A small motor's angle is read by a magnetic sensor behind its rear shaft. This part holds the magnet on that shaft. Datum: the end of the shaft, on its axis, z away from the motor.
- Shaft: 2 mm steel, with a flat that leaves 0.8 mm from the axis.
- Magnet: disc, 6 mm across and 2.5 high, magnetised across its diameter. Its lower face belongs at z 0, centred on the shaft.
- Recess around the shaft: 8.8 mm across, floor at z -3, rim at z 1. It doesn't turn and is partly steel.
- Sensor board: underside at z 5.3, with its chip hanging below.
- Speed: up to 4,430 rpm in both directions, with sharp stops.
- The part must not disturb the magnet's field.
- 0 to 40 °C around the product, warmer inside.
- 1,500 a year.

Brass doesn't disturb the field and turns quickly, so the hub is turned from C360 bar. It is 8 mm across and 4 mm long. In the recess that leaves 0.4 mm all round and 0.5 mm over the floor.

Two bores meet at the shaft's end. The lower one, 2.05 mm, holds 2.5 mm of shaft. The upper one, 6.05 mm and 1.5 mm deep, takes the magnet, whose lower face rests on the step. Nothing in the hub stops it on the shaft, and it could slide down to the recess's floor. So it is bonded with the shaft pointing down, and pushed up with a flat-ended acetal punch, 5.9 mm across, which bears on the step until it meets the shaft's end. The hub rests on the punch until the adhesive has set, then the magnet goes in; its lower face lies at z 0. The magnet stands 1 mm out of the hub, nearer the sensor than any brass.

Both bores are cut in one chucking, because an off-centre magnet would show up as an angle error. The extra 0.05 mm in each is room for adhesive; at this mass there is no need for a set screw, which would also unbalance the hub. The shaft's bore has a lead-in at the bottom.

The model, in OpenSCAD:

```openscad
// Magnet hub. Origin in the middle of its underside, 2.5 mm below the shaft's end; z away from the motor.

$fn = 96;

LEAD_IN = 0.3;
MOTOR_SHAFT = 2;
MAGNET_D = 6;
HUB_D = 8;
HUB_L = 4;
HUB_SEAT = 1.5;
GLUE_PLAY = 0.05;
eps = 0.01;

module hub() {
    bore_d = MOTOR_SHAFT + GLUE_PLAY;

    difference() {
        rotate_extrude()
            polygon([
                [0, 0],
                [HUB_D / 2, 0],
                [HUB_D / 2, HUB_L - LEAD_IN],
                [HUB_D / 2 - LEAD_IN, HUB_L],
                [0, HUB_L]
            ]);

        // shaft bore and its lead-in
        translate([0, 0, -eps])
            cylinder(h = HUB_L + 2 * eps, d = bore_d);
        translate([0, 0, -eps])
            cylinder(h = LEAD_IN + eps, r1 = bore_d / 2 + LEAD_IN + eps, r2 = bore_d / 2);

        // magnet seat
        translate([0, 0, HUB_L - HUB_SEAT])
            cylinder(h = HUB_SEAT + eps, d = MAGNET_D + GLUE_PLAY);
    }
}

hub();
```
